- Six of these posts hold a quadcopter's top plate 22 mm above its deck.
- An M3 screw enters from each end. The upper one reaches 6 mm in, the lower one 5 to 5.5 mm. Both are tightened to about 1 N m.
- Soft plastic covers grip the outside, so it must be round and smooth-ended.
- Nearest rigid neighbour: the edge of a circuit board, 4.7 mm from the post's axis.
- In flight the pack presses with 60 N in all, shared by several posts; take 60 N on one as the worst case.
- Every gram counts.
- 18,000 a year.

The flight load hardly matters here: the screws do. At 1 N m an M3 screw pulls with about 1 / (0.2 × 0.003) = 1,700 N. A 5 mm post keeps a 1 mm wall outside the thread, an area of π/4 × (5² − 3²) = 12.6 mm², so the stress is about 135 MPa. Aluminium 6061-T6 yields at around 275. The 60 N from the pack adds 5 MPa.

It is turned from bar, which gives square ends and a true length in one piece. The 2.5 mm core runs right through, so one drilling serves both threads and takes out metal. Each end is threaded 8 mm deep, 2 mm more than the longer screw needs, so no screw bottoms before it clamps.

Both ends have 0.2 mm chamfers, which keep them from cutting the covers. At 5 mm the post stands 2.2 mm clear of the board.

CAD program (build123d, mm):

```python
"""Standoff."""

from build123d import *

UP = (Align.CENTER, Align.CENTER, Align.MIN)
M3 = 3
M3_CORE = 2.5
STANDOFF_D, STANDOFF_L, STANDOFF_THREAD = 5, 22, 8
diameter = STANDOFF_D
length = STANDOFF_L
thread = M3
core = M3_CORE
depth = STANDOFF_THREAD

with BuildPart() as post:
    Cylinder(diameter / 2, length, align=UP)
    chamfer(post.edges().filter_by(GeomType.CIRCLE), 0.2)
    Cylinder(core / 2, length, align=UP, mode=Mode.SUBTRACT)
    with Locations((0, 0, 0), (0, 0, length - depth)):
        Cylinder(thread / 2, depth, align=UP, mode=Mode.SUBTRACT)

result = post.part
```
